The deck of a small lift cart is a 2 mm steel sheet on cross members. The rider's seat stands on a folded sheet pedestal, whose 240 mm wide front wall comes down between two of them. This part supports the deck under that wall.

Datum: the front face of the rear cross member, on the deck's middle line.
- The front cross member's rear face is 356 mm ahead.
- The cross members are 30 mm deep at the rear and 40 mm at the front, both against the sheet's underside.
- The pedestal's wall stands 263 mm ahead of the datum.
- Load: up to 1,200 N, all on that wall when the rider leans forward to get up.
- Room below the sheet: 50 mm.
- Mass counts, since the deck is lifted. 50 a year; dust and ammonia.

The wall stands 263 mm from one support and 93 mm from the other. With the rider's full 1,200 N there, the bending is 1,200 x 0.263 x 0.093 / 0.356 = 82 N m.

A 30 x 30 x 1.5 mm tube has about 1,490 mm³ of section modulus, so the stress is 55 MPa. S235 is ample, and a heavier wall would only add mass to the lifted deck.

The tube is 30 mm deep like the rear cross member, lies flat against the sheet and stays within the 40 mm of the front one. It is sawn square to 356 mm and welded to both members and to the sheet. The welded ends also close it to dust.

One tube on the middle line is enough: the folded wall above is stiff in its own plane and brings its load to it.

The part in CadQuery (millimetres):

```python
"""Deck spine."""

import cadquery as cq

FRAME = 30
LIGHT_TUBE = (FRAME, FRAME, 1.5)
TUBE_CORNER = 1.5  # outside corner radius of a tube, in walls
PIVOT_X = 740
LUG_R = 21
DECK_RIB_X = 390

DECK_SPINE_X = (DECK_RIB_X + FRAME / 2, PIVOT_X + LUG_R)
length = DECK_SPINE_X[1] - DECK_SPINE_X[0]

width, height, wall = LIGHT_TUBE
bore = (
    cq.Workplane("YZ")
    .rect(width - 2 * wall, height - 2 * wall)
    .extrude(length)
    .edges("|X")
    .fillet((TUBE_CORNER - 1) * wall)
)
result = (
    cq.Workplane("YZ")
    .rect(width, height)
    .extrude(length)
    .edges("|X")
    .fillet(TUBE_CORNER * wall)
    .cut(bore)
)
```
